In a cup gripper this part carries one finger along two 6 mm rods, 13.5 mm above and below a lead screw, and is moved by a bronze nut, 12 mm in diameter and 12 mm long. The finger is held by two M4 screws 30.5 mm in front of the lead screw's axis, 8 mm above and below it, and may be pushed with 93 N at a point 77 mm in front of that axis. The slide must travel at least 22 mm between two plates that stand 54 mm apart, the inner one open round rods and screw, and fit between covers 62 mm apart; cups pass close in front, and 8,000 are needed a year.

The finger twists the slide with 93 × 0.077 = 7.2 N m. Two ball bushes 35 mm long share it, 3.6 N m each, since length lowers both their load and their tilt. Their balls span only some 25 mm, so the loads lie about 17 mm apart, and each end sees 7,200/2/17 = 212 N. That is too much: a long 6 mm bush is allowed about 2.2 N m at rest. The slide bears a push of 2 × 2.2/0.077 = 57 N, not 93 N; beyond that the balls dent the rods. The body is 29 mm long, which leaves 25 mm of travel, and the bushes stick out 6 mm into the inner plate's opening.

I found no cure on 6 mm rods. Ball bushes long enough would strike the belt pulley behind the inner plate. Plain bushes would bear the load, but with a friction of 0.15 they hold back 2 × 0.15 × 77/23 = 1.0 times the push, so a hand could no longer push the finger back.

The lead engineer must therefore choose before slides are made. Either slide, rods and plates change together to the 8 mm size, whose long bushes, 15 mm in diameter and 45 mm long, are allowed about 4.3 N m, enough for 112 N. The rods then stand 17 mm above and below the screw, the body is 54 mm high, and the inner plates' openings are 16.5 mm wide and 50.5 mm high. Or the 93 N are given up, and the gripper's motor is held to 0.45 A in place of 0.8 A, which leaves 52 N on a caught finger. I advise the first, since it keeps the full push.

It is milled from 6061 bar, with the bush bores reamed parallel. The body is 20 × 44 mm, and a tongue 28 mm high reaches forward to the finger's screws. Its inner 10 mm is cut back there, so the finger seats flat and leaves the cup's space free.

The nut's seat opens outward and has a floor 12 mm down. In gripping, the nut pushes on this floor, so no screw carries the force. An M3 set screw from behind keeps it from turning, and its grip alone draws the slide along when the fingers open. Tightened to 0.3 N m it presses with about 500 N, and with a friction of 0.15 on both sides of the nut it holds 150 N, against 93 N if the finger is caught.

The model, in CadQuery:

```python
"""Gripper slide. From the lead screw's axis x points to the front and y is upright; z runs outward along the screw, from the finger's seat.
Two long ball bushes take the finger's moment. In gripping, the nut bears on the floor of its seat; a set screw keeps it from turning, and draws the slide along in opening."""

import cadquery as cq

SCREW_X = 73
ROD_Z = 13.5
NUT_L = 12
SCREW_D = 8
NUT_D = 12
BUSH_D = 12  # long ball bushes for 6 mm rods; they bear a push of 57 N on the finger, not 93 N
SLIDE_T = 19
SLIDE_W = 20
SLIDE_H = 44
TONGUE_L = 36
TONGUE_H = 28
FINGER_SCREW_X = 103.5
FINGER_SCREW_Z = 8
SLIDE_HEEL, HEEL_L = 10, 23  # the slide's body reaches inward past the finger's seat

neck_x = SLIDE_W / 2 + 6
half = [(-SLIDE_W / 2, SLIDE_H / 2), (SLIDE_W / 2, SLIDE_H / 2), (neck_x, TONGUE_H / 2), (TONGUE_L, TONGUE_H / 2)]
slide = (
    cq.Workplane("XY", origin=(0, 0, -SLIDE_HEEL))
    .polyline([(x, -y) for x, y in half] + half[::-1])
    .close()
    .extrude(SLIDE_HEEL + SLIDE_T)
)
slide = slide.edges("|Z").filter(lambda e: abs(e.Center().x - neck_x) > 0.01).fillet(3)
slide = slide.edges("|Z").filter(lambda e: abs(e.Center().x - neck_x) < 0.01).fillet(6)

# the finger's seat
slide = slide.cut(
    cq.Workplane("XY", origin=(HEEL_L, 0, -SLIDE_HEEL)).box(TONGUE_L, SLIDE_H, SLIDE_HEEL, centered=(False, True, False))
)

# the nut's seat and the bushes' bores
slide = (
    slide.copyWorkplane(cq.Workplane("XY", origin=(0, 0, SLIDE_T)))
    .pushPoints([(0, 0)])
    .cboreHole(SCREW_D + 1, NUT_D, NUT_L)
    .pushPoints([(0, side * ROD_Z) for side in (-1, 1)])
    .hole(BUSH_D)
)
slide = slide.faces(">Z").edges("%CIRCLE").filter(lambda e: e.IsClosed()).chamfer(0.3)

# M4 for the finger, drilled through and tapped from its seat
slide = (
    slide.copyWorkplane(cq.Workplane(cq.Plane(origin=(0, 0, 0), xDir=(1, 0, 0), normal=(0, 0, -1))))
    .pushPoints([(FINGER_SCREW_X - SCREW_X, side * FINGER_SCREW_Z) for side in (-1, 1)])
    .cboreHole(4 - 0.7, 4, 9)
)

# M3 set screw, into the nut's seat
slide = slide.cut(cq.Workplane("YZ", origin=(-SLIDE_W / 2, 0, SLIDE_T - NUT_L / 2)).circle(3 / 2).extrude(5.5))

result = slide
```
